The torso's front and rear shells need a hold on the frame, one carrier on each side; 300 a year. Sizes are from the robot's centre line, heights from the floor.

- Frame: an upright tube, 25 mm square, its outer face 112.5 mm out and its middle 25 mm behind the centre line. Weld to it. Crossbars leave heights 325 to 755 free.
- Front shell: two blocks with M4 threads, 78 mm out, at heights 360 and 660. Their flat ends lie 155 mm forward.
- Rear shell: its inner face is 157 mm back. M4 screws enter 133 mm out, at heights 340, 358, 428, 452, 662 and 680.
- A 220 mm wide electronics tray slides out backward between the carriers.
- One side also takes an M4 earth stud and an M3 clamp stud.

Someone may push the chest with 60 N; let one block take it all.

One sheet can reach both shells if it is bent to a Z. I laser cut 1.9 mm S235, bend two lips, and weld the web to the upright's outer face.

The front lip turns 45 mm inward, to reach the blocks 34.5 mm inside the web. The rear lip turns 32 mm outward, so the tray's way out stays open.

With 60 N on one block, the front lip bends with 60 × 34.5 = 2,070 N mm. Spread over 50 mm of lip, that is about 69 MPa. If one 24 mm bar of the web takes the whole moment, it sees 2,070 / 14.4 = 143 MPa, still under the 235 MPa of S235.

Four windows lighten the web. They leave 24 mm bars across it and a 52 mm strip where the upright is welded. The middle bar holds the earth and clamp studs.

The rear lip has eight holes for clinch nuts, mirrored about mid-height. Each side uses six, so the same part turned over serves the other side. It is 360 mm tall, which covers the outermost screws with 10 mm to spare.

CAD program (build123d, mm):

```python
"""Shell carrier. The web's inner face lies on z = 0, 112.5 out from the robot's centre line, with z outward; x runs backward from the centre line, and y up from 510 over the floor."""

from build123d import *

WALL = 3  # formed ABS covers
STIFF = 1.9
TUBE = 25
CLEAR = {3: 3.4, 4: 4.5, 5: 5.5, 8: 9, 10: 11}
CLINCH_HOLE = 5.4
BAY_Y = 160
BAY_X, BAY_Z = 133, {"shell": (-170, 170), "door": (-58, 152), "ports": (-152, -82)}  # screws: out from the centre line, and up from mid-height, 510 over the floor
CARRIER_CLAMP = (126, 4)
UPRIGHT_X = 100
CARRIER_H, CARRIER_FRONT, CARRIER_LIPS, CARRIER_EARTH, BEND_R = 360, 155, (45, 32), (100, 0), 3
CARRIER_WINDOWS, CARRIER_WEB = [(-138, -6), (46, 138)], 24  # from and to along x; the bars between, over and under them
BLOCK_AT = (78, 150)
SIDES = (1, -1)


def lip(way, reach, width, height, thickness, radius=BEND_R):
    """A square bend and its flange on a sheet that lies on z = 0. Its outer face is reach from the origin along way; it ends at height, up or down."""
    up = height > 0
    inner = (reach - thickness - radius, thickness + radius if up else -radius)
    with BuildPart() as flange:
        with BuildSketch(Plane.XZ.rotated((0, 0, way))):
            with Locations(inner):
                Circle(radius + thickness)
                Circle(radius, mode=Mode.SUBTRACT)
                Rectangle(20, 20, align=(Align.MIN, Align.MAX if up else Align.MIN), mode=Mode.INTERSECT)
            with Locations((reach, (inner[1] + height) / 2)):
                Rectangle(thickness, abs(height - inner[1]), align=(Align.MAX, Align.CENTER))
        extrude(amount=width / 2, both=True)
    return flange.part


CARRIER_X = UPRIGHT_X + TUBE / 2
CARRIER_BENDS = [(180, CARRIER_FRONT, CARRIER_H, -CARRIER_LIPS[0]), (0, BAY_Y - WALL, CARRIER_H, CARRIER_LIPS[1])]
CARRIER_NUTS = [(BAY_Y - WALL, y, BAY_X - CARRIER_X) for y in sorted({s * z for zs in BAY_Z.values() for z in zs for s in SIDES})]

front, rear = CARRIER_FRONT - STIFF - BEND_R, BAY_Y - WALL - STIFF - BEND_R
height = (CARRIER_H - 3 * CARRIER_WEB) / 2
with BuildPart() as carrier:
    with BuildSketch():
        with Locations(((rear - front) / 2, 0)):
            Rectangle(front + rear, CARRIER_H)
        for start, end in CARRIER_WINDOWS:
            with Locations(*[((start + end) / 2, s * (height + CARRIER_WEB) / 2) for s in SIDES]):
                RectangleRounded(end - start, height, 14, mode=Mode.SUBTRACT)
        for place, d in ((CARRIER_EARTH, 4), (CARRIER_CLAMP, 3)):
            with Locations(place):
                Circle(d / 2, mode=Mode.SUBTRACT)
    extrude(amount=STIFF)
    add([lip(*bend, STIFF) for bend in CARRIER_BENDS])
    with Locations(*[(-CARRIER_FRONT, s * BLOCK_AT[1], BLOCK_AT[0] - CARRIER_X) for s in SIDES]):
        Cylinder(CLEAR[4] / 2, 3 * STIFF, rotation=(0, 90, 0), mode=Mode.SUBTRACT)
    with Locations(*CARRIER_NUTS):
        Cylinder(CLINCH_HOLE / 2, 3 * STIFF, rotation=(0, 90, 0), mode=Mode.SUBTRACT)

result = carrier.part
```
